Two such pins, 78 mm apart, locate a carriage's central saddle between two housing walls and carry 1,000 N m of pitch between them, which is 6,400 N at each face where saddle and wall meet. The saddle is 56 mm thick with a 12 mm reamed bore right through, and each wall continues the bore for 10.5 mm. From outside, an M8 screw comes through each wall on the same axis, reaches to 21.5 mm from the saddle's mid-plane, and has to draw the wall onto the saddle; 400 pins are needed a year.

The pin has two jobs: to carry shear and to tie the walls together. An M8 thread in each end lets the two screws pull against each other through the pin, so the saddle needs no threads here.

The thread makes the pin hollow at the loaded face. There π/4 x (12² - 8²) = 63 mm² remains, and 6,400/63 = 102 MPa in shear. The screws' pull comes on top: a fully tightened M8 of grade 8.8 pulls with about 17,000 N, and 17,000/63 = 270 MPa. Together they make √(270² + 3 x 102²) = 323 MPa. Cold-drawn C45 yields at about 500 MPa and carries that without hardening; normalised C45, at about 340 MPa, would have almost nothing to spare, so the bar must be cold-drawn.

The pin is 76 long in 77 mm of bore. The 0.5 mm left at each end makes the screws clamp the walls and not the pin. About 9 mm of each end bears in the aluminium, at 6,400/(12 x 9) = 59 MPa.

It is turned and tapped from both ends, then ground to 11.99 so that it pushes through three bores in line. Chamfers of 0.5 mm lead it in.

The model, in CadQuery:

```python
"""Saddle dowel."""

import cadquery as cq

PITCH = {3: 0.5, 4: 0.7, 5: 0.8, 6: 1.0, 8: 1.25}
TAP_DRILL = {3: 2.5, 4: 3.3, 5: 4.2, 6: 5.0, 8: 6.8}
LEAD_IN = 0.5

DOWEL_L = 76
DOWEL_SEAT_D = 12
DOWEL_D = DOWEL_SEAT_D - 0.01  # g6
DOWEL_THREAD = 8
THREAD_DEPTH = 20
CORE_DEPTH = THREAD_DEPTH + 3 * PITCH[DOWEL_THREAD]

dowel = (
    cq.Workplane("XY")
    .circle(DOWEL_D / 2)
    .extrude(DOWEL_L / 2, both=True)
    .edges("%CIRCLE")
    .chamfer(LEAD_IN)
)
for end in (">Z", "<Z"):
    dowel = (
        dowel.faces(end)
        .workplane(origin=(0, 0, 0))
        .cskHole(DOWEL_THREAD, DOWEL_THREAD + 2 * LEAD_IN, 90, depth=THREAD_DEPTH)
        .faces(end)
        .workplane(origin=(0, 0, 0))
        .hole(TAP_DRILL[DOWEL_THREAD], CORE_DEPTH)
    )

result = dowel
```
